In a bench force tester the lifting screw hangs in a matched pair of angular contact bearings, 26 mm outside and 16 mm long together, pushed from below into a 26 mm bore. The pair's lower face ends 1.5 mm inside the bore's mouth. A ring must clamp the outer rings with 4 kN, which sets the preload, and may touch them only outside 21 mm diameter. A 14 mm collar turns with the screw through the ring's middle. The block round the bore has four M3 threads on a 32 mm circle. Below the block lies a 10 mm plate, which is to be centred on this same ring by a bore of 38.05 mm. When a sample is pulled, the screw bears down on the ring with 505 N. The shop needs 100 a year.

All the clamping force has to go through the bearing rings, so the spigot is 2 mm long for a 1.5 mm recess. The flange stays 0.5 mm off the block and can't take any of the load.

Four M3 screws at 0.6 N m give about 0.6 / (0.2 x 0.003) = 1 kN each, 4 kN together, eight times the 505 N pull. The spigot is 25.9 mm across and the bore 21 mm. After its chamfer the ring bears on about 141 mm², at 28 MPa, and the collar has 3.5 mm of room all round.

The part is turned from free-cutting steel, drilled with four 3.4 mm holes and blackened. The flange is 5 mm thick for stiffness between the screws. Its 38 mm outside diameter covers the screw heads and doubles as the pilot for the plate below, with 0.05 mm of play.

The part in CadQuery (millimetres):

```python
"""Bearing retainer. Origin: the middle of the flange's upper face."""

import math
import cadquery as cq


def pair(a, b):
    return [(-a, b), (a, b)]


def four(a, b, middle=0):
    return pair(a, middle - b) + pair(a, middle + b)


CLEARANCE = {2.5: 2.9, 3: 3.4, 4: 4.5, 5: 5.5, 6: 6.6}
EDGE = 0.5
FIXED_BEARING = (10, 15.1, 26, 8)
FIXED_SHOULDER = 21
RETAINER_D, RETAINER_T, RETAINER_SPIGOT, RETAINER_PCD, PILOT_PLAY = 38, 5, 2, 32, 0.05


def bolt_square(pcd):
    return four(*[pcd / 2 * math.cos(math.radians(45))] * 2)


RETAINER_SCREWS = bolt_square(RETAINER_PCD)
RETAINER_NOSE = FIXED_BEARING[2] - 2 * PILOT_PLAY

ring = (
    cq.Workplane("XY")
    .circle(RETAINER_D / 2)
    .extrude(-RETAINER_T)
    .faces(">Z")
    .workplane()
    .circle(RETAINER_NOSE / 2)
    .extrude(RETAINER_SPIGOT)
)
ring = ring.faces("<Z or >Z").edges().chamfer(EDGE)
ring = (
    ring.faces(">Z")
    .workplane(origin=(0, 0, 0))
    .hole(FIXED_SHOULDER)
    .pushPoints(RETAINER_SCREWS)
    .hole(CLEARANCE[3])
)

result = ring
```
